Two uprights at the tail of a cleaning robot tie its base plate, tank shelf and top plate together, and carry the push handle. Design one that serves left and right.

Heights are from the base plate's top, where the post stands. The shelf, 5 mm thick, meets it at 248 mm. The top plate's underside is at 771 mm, with a 5 mm cap plate between it and the post. The handle's foot, 24 mm across with an M8 screw, bears on the rear face at 735 mm; its grip is at 790 mm.

Fore and aft there are 35 mm between a plastic tank and the rear cover, and a 2 mm panel must also fit behind the post. A person pushes or pulls the handle with up to 300 N, shared by two posts. 400 a year, for indoor use.

Of the 35 mm, a 25 mm section leaves 10: two for the panel and eight as clearance to tank and cover. A closed square tube is stiff in both directions and gives flat faces to weld shelf and panel to.

For the load I ignore the top plate's help and take the post as clamped at the shelf's top, 253 mm up. Then 150 N × 537 mm = 80.6 N m. A 25 × 25 × 2 mm tube with rounded corners has a section modulus of about 1,190 mm³, so the stress is 68 MPa, under a third of S235's yield.

The length follows from the plates: 771 less the 5 mm cap is 766 mm, sawn square. The only other feature is an 11 mm hole through the rear wall at 735 mm. It takes an M8 rivet nut, because a 2 mm wall is too thin to tap for a handle. The tube is welded in and powder coated with the frame.

CAD program (OpenSCAD, mm):

```openscad
// Rear post. Its foot is at z = 0, on the base plate's top.
// GRIP_Z, BASE_Z and TOP_Z are heights above the floor, which lies 250 mm lower.

$fn = 96;
eps = 0.01;

GRIP_Z = 985;
GRIP_NUT = [11, 15];
BASE_Z = 245;
BASE_T = 5;
BASE_TOP = BASE_Z + BASE_T;
TOP_Z = 1021;
POST = 25;
POST_WALL = 2;
CAP_T = 5;

POST_L = TOP_Z - CAP_T - BASE_TOP;

module rounded_square(size, r) {
    offset(r = r) square(size - 2 * r, center = true);
}

module square_tube(size, wall) {
    difference() {
        rounded_square(size, 2 * wall);
        rounded_square(size - 2 * wall, wall);
    }
}

module post() {
    difference() {
        linear_extrude(height = POST_L) square_tube(POST, POST_WALL);
        translate([0, POST / 2 - POST_WALL - eps, GRIP_Z - BASE_TOP])
            rotate([-90, 0, 0])
                cylinder(d = GRIP_NUT[0], h = POST_WALL + 2 * eps);
    }
}

post();
```
